This catch keeps a leg brace's knee from folding. Datum is the knee axis, x forward, y up, in mm.

A hardened toothed wheel turns on the axis: 7 wide, tip radius 21.5, teeth 2.9 deep with radial flanks. The catch must stop a flank 87 degrees below forward, against 40 N m that push it forward. It swings on a fixed 7.96 mm journal at (24, -21), in a slot 7.7 wide.

A plunger under it at x = 0 lifts it with only 0.6 N, its top at y = -28 when locked. Lowered 2 mm, it must free the wheel. A hand-release finger of 1.7 radius rests above the catch at (-5.2, -24.6) and swings to (-6.4, -27.1) to push it down. Load must never throw the catch out. Sweat is possible. Four a year.

Forty newton metres at a 20.9 mm radius put 1.92 kN on one flank. With 1.3 mm of engagement on the 7 mm wheel, that is 210 MPa, so the part is 420 stainless: milled soft, hardened, then ground on both faces and in the bore.

The tooth's face is radial, like the flank. The force then passes about 1.4 mm above the pivot and draws the pawl in. The body works as a strut. Its neck, 6.3 × 7.5 mm, sees about 205 MPa with the offset of the load.

Lowering the plunger by 2 mm, 24 mm from the pivot, drops the tooth about 1.9 mm, which clears the 1.3.

The underside is flat at y = -28 for the plunger. A thin tail reaches back to x = -7, so the finger still bears on it at the end of its swing. The 7.5 mm thickness leaves 0.2 mm in the slot.

CAD program (CadQuery, mm):

```python
"""Pawl."""

from math import acos, atan2, cos, degrees, hypot, radians, sin, tan
import cadquery as cq

LEAD_IN = 0.4
SMALL_CORNER = 2.1
PAWL_PIVOT = 8
TIP_R = 21.5
ENGAGE = 1.3
TOOTH_LAND = 3
PAWL_FACE = -87  # the load draws it in
PAWL_AT = (24, -21)
PAWL_R = 7
PAWL_T = 7.5
PAWL_VALLEY, PAWL_TAIL = (22.6, -76), (-7, -26.4)  # radius and angle; x and y
PAWL_BOTTOM = PAWL_AT[1] - PAWL_R


def polar(r, angle, centre=(0, 0)):
    return centre[0] + r * cos(radians(angle)), centre[1] + r * sin(radians(angle))


def tangent(point, centre, r, side):
    """Where a line from point touches a circle."""
    dx, dy = point[0] - centre[0], point[1] - centre[1]
    return polar(r, degrees(atan2(dy, dx) + side * acos(r / hypot(dx, dy))), centre)


def blend(body, *corners):
    """Rounds the body's upright edges at each (x, y, radius)."""
    for x, y, r in corners:
        body = body.edges(cq.selectors.NearestToPointSelector((x, y, -PAWL_T / 2))).fillet(r)
    return body


tip, valley = TIP_R - ENGAGE, polar(*PAWL_VALLEY)
root = (PAWL_TAIL[1] / tan(radians(PAWL_FACE)), PAWL_TAIL[1])

piece = (
    cq.Workplane("XY")
    .moveTo(PAWL_AT[0], PAWL_BOTTOM)
    .lineTo(PAWL_TAIL[0], PAWL_BOTTOM)
    .lineTo(*PAWL_TAIL)
    .lineTo(*root)
    .lineTo(*polar(tip, PAWL_FACE))
    .lineTo(*polar(tip, PAWL_FACE + TOOTH_LAND))
    .lineTo(*valley)
    .lineTo(*tangent(valley, PAWL_AT, PAWL_R, -1))
    .threePointArc((PAWL_AT[0] + PAWL_R, PAWL_AT[1]), (PAWL_AT[0], PAWL_BOTTOM))
    .close()
    .extrude(-PAWL_T)
)
piece = blend(
    piece,
    (PAWL_TAIL[0], PAWL_BOTTOM, 0.5),
    (*PAWL_TAIL, 0.5),
    (*root, SMALL_CORNER),
    (*valley, SMALL_CORNER),
)

result = (
    piece.faces("<Z")
    .workplane(origin=(*PAWL_AT, -PAWL_T))
    .cskHole(PAWL_PIVOT, PAWL_PIVOT + 2 * LEAD_IN, 90)
)
```
